- Seals a plastic cover to the flat top plate of an indoor rail robot against solid objects of 1 mm and over and drips (IP42).
- Cover's foot: 94 × 200 mm outside, walls 2.5 mm thick, 6 mm radius on the two outer corners.
- On one long side a metal side plate, 143 mm long and centred, stands through the edge and closes the cover there.
- Gap between cover and plate: 1 mm, set by standoffs.
- The cover comes off for service and goes back on.
- Number needed: 240 a year.

A 1 mm gap set by standoffs wants a soft seal that doesn't push the cover up. Foam 1.5 mm thick is squeezed by a third, which takes up small unevenness in cover and plate.

The strip follows the cover's outline and is 6 mm wide. The wall covers only the outer 2.5 mm of that, so 3.5 mm is left inside it for adhesive area and for a wall that sits slightly inward. A wall that sits outward overhangs the strip: at 0.5 mm off, 2 mm of it still bears on the foam. On the side plate's side the ring is open over 143 mm, and its two ends butt against the plate.

It is cut flat in one piece from self-adhesive sheet, which leaves no joints at the corners. Stuck to the top plate, it stays in place when the cover is lifted.

The model, in CadQuery:

```python
"""Cap gasket, under the cover's foot. z = 0 is the face of the top plate; x = 0 is the middle of the rail, 42 mm outside the cover's edge at the side plate."""

import cadquery as cq

CAP_X = 42
CAP_R = 6
CAP_FOOT = (136, 100)
GASKET_T = 1.5
GASKET_W = 6
WHEEL_Y = 55
CHEEK_R = 16.5
CHEEK_HALF = WHEEL_Y + CHEEK_R

x, y = CAP_FOOT
opening = (
    cq.Workplane("XY", origin=((CAP_X + x) / 2, 0, 0))
    .rect(x - CAP_X - 2 * GASKET_W, 2 * (y - GASKET_W))
    .extrude(GASKET_T)
    .edges("|Z")
    .fillet(2)
)
cheeks = (
    cq.Workplane("XY", origin=(CAP_X, 0, 0))
    .rect(4 * GASKET_W, 2 * CHEEK_HALF)
    .extrude(GASKET_T)
)
gasket = (
    cq.Workplane("XY", origin=((CAP_X + x) / 2, 0, 0))
    .rect(x - CAP_X, 2 * y)
    .extrude(GASKET_T)
    .edges("|Z and >X")
    .fillet(CAP_R)
    .cut(opening)
    .cut(cheeks)
)

result = gasket
```
